This plate is the floor of a small quadcopter, 2,000 a year, and everything bolts to it. From the craft's centre, x to the tail: four arms below take M3 screws at (±24.8, ±13.1), each lifting with 17 N at (±69.5, ±89.4); rear posts take M3 at (77.5, ±12.1); M3 press nuts with 4.2 mm barrels sit at (±10, ±10); a video unit takes M2 on a 25.5 mm square about x 55.3, where a 17.4 x 15.4 mm cooling block comes up through the plate; a belly light takes M2 at (-43.8, ±13.8), and its plug needs 10 x 7 mm between them. Two camera cheeks, 12.2 to 17.2 mm off centre, stand on top with M2 screws at (-65, ±14.1) and (-60, ±14.1). Their chins face rearward at x -70, with a 1.1 mm inner corner radius, and must pass crash loads into the plate. Between them, ahead of x -57, a 20 mm wide camera dips 2.9 mm below the top face.

Apart from one bevel, this is a flat outline with through holes, so I rout it from 3 mm phenolic laminate, which insulates the boards and wires above it.

The nose is a fork. Two prongs 6.8 mm wide run forward under the cheeks and leave a 20.8 mm slot, 0.4 mm clear of the camera on each side. Each prong ends at x -69.95, 0.05 mm from the chin, so a frontal blow closes that gap and pushes on the end of the laminate before the M2 screws take it in shear. A 1.2 mm bevel on the prong's upper end makes room for the chin's inner radius: its top edge lies 1.25 mm from the chin, beyond the 1.1 mm radius. With a 0.8 mm bevel that edge would lie 0.85 mm from the chin, where the radius still reaches 0.03 mm below the cheek's seat, and the cheek would ride on it. The 1.2 mm bevel leaves 1.8 mm of flat end for the chin to push on. The M2 holes keep at least 2 mm of laminate beside them.

The window for the cooling block is 18 x 16 mm, 0.3 mm larger all round. M3 screws get 3.2 mm holes and M2 screws 2.2 mm.

CAD program (FreeCAD, mm):

```python
"""Bottom plate."""

import math
import FreeCAD as App
import Part
from FreeCAD import Vector

DECK_T = 3
M3_CLEAR = 3.2
M2_CLEAR = 2.2
PRESS_NUT_HOLE = 4.2
POST_X, POST_Y = 24.8, 13.1
REAR_POST_X, REAR_POST_Y = 77.5, 12.1
STACK_PITCH = 20  # the 20 x 20 pattern of compact stacks
FIT = 0.05
CHIN_X, CHIN_BEVEL = -70, 1.2  # each cheek's chin bears on the end of its prong, so that the screws take no blow in shear; the bevel clears its 1.1 inner radius
DECK_EDGE = [(-50, 0, 6), (-53, 10.4, 3), (CHIN_X + FIT, 10.4, 1), (CHIN_X + FIT, 17.2, 1), (-48, 17.2, 20), (-25, 22.3, 1.5), (-22.5, 19, 2), (22.5, 19, 2),
             (26.5, 21.3, 2), (40, 18.4, 30), (59, 17, 30), (81, 16.3, 2)]
PLUG_WINDOW, SINK_WINDOW = (10, 7), (18, 16)  # for the belly light's plug and the heat sink's pedestal
CHEEK_SCREWS_X = (-65, -60)
CHEEK_SCREW_Y = 14.1
BELLY_X = -43.8
BELLY_SCREW_Y = 13.8
VTX_X = 55.3
VTX_PITCH = 25.5
CORNERS = [(-1, -1), (1, -1), (1, 1), (-1, 1)]
SIDES = (-1, 1)
ARM_POSTS = [(i * POST_X, j * POST_Y) for i, j in CORNERS]
REAR_POSTS = [(REAR_POST_X, j * REAR_POST_Y) for j in SIDES]
STACK_HOLES = [(i * STACK_PITCH / 2, j * STACK_PITCH / 2) for i, j in CORNERS]
VTX_HOLES = [(VTX_X + i * VTX_PITCH / 2, j * VTX_PITCH / 2) for i, j in CORNERS]
BELLY_HOLES = [(BELLY_X, j * BELLY_SCREW_Y) for j in SIDES]
CHEEK_HOLES = [(x, j * CHEEK_SCREW_Y) for j in SIDES for x in CHEEK_SCREWS_X]


def outline(corners):
    """A face through corners (x, y, radius)."""
    points, arcs, ends = [Vector(x, y, 0) for x, y, _ in corners], [], []
    for k, here in enumerate(points):
        radius = corners[k][2]
        back, on = (points[k - 1] - here).normalize(), (points[(k + 1) % len(points)] - here).normalize()
        half = back.getAngle(on) / 2
        reach = radius / math.tan(half)
        ends.append((here + back * reach, here + on * reach))
        middle = here + (back + on).normalize() * (radius / math.sin(half) - radius)
        arcs.append(Part.Arc(ends[-1][0], middle, ends[-1][1]).toShape())
    edges = []
    for arc, a, b in zip(arcs, ends, ends[1:] + ends[:1]):
        edges += [arc, Part.LineSegment(a[1], b[0]).toShape()]
    return Part.Face(Part.Wire(edges))


def symmetric(half):
    """The whole outline from the half on one side of the x axis."""
    return [*half, *((x, -y, r) for x, y, r in reversed(half) if y)]


plate = outline(symmetric(DECK_EDGE)).extrude(Vector(0, 0, DECK_T))

nose = CHIN_X + FIT
bevel = [(nose - 1, DECK_T - CHIN_BEVEL - 1), (nose + CHIN_BEVEL + 1, DECK_T + 1), (nose - 1, DECK_T + 1)]
profile = Part.makePolygon([Vector(x, -20, z) for x, z in bevel + bevel[:1]])
cuts = [Part.Face(profile).extrude(Vector(0, 40, 0))]

for x, (length, width) in ((BELLY_X, PLUG_WINDOW), (VTX_X, SINK_WINDOW)):
    window = outline([(x + i * length / 2, j * width / 2, 2) for i, j in CORNERS])
    cuts.append(window.extrude(Vector(0, 0, DECK_T)))

for holes, diameter in (
    (ARM_POSTS + REAR_POSTS, M3_CLEAR),
    (STACK_HOLES, PRESS_NUT_HOLE),
    (VTX_HOLES + BELLY_HOLES + CHEEK_HOLES, M2_CLEAR),
):
    for x, y in holes:
        cuts.append(Part.makeCylinder(diameter / 2, DECK_T + 2, Vector(x, y, -1)))

result = plate.cut(cuts)
Part.show(result)
```
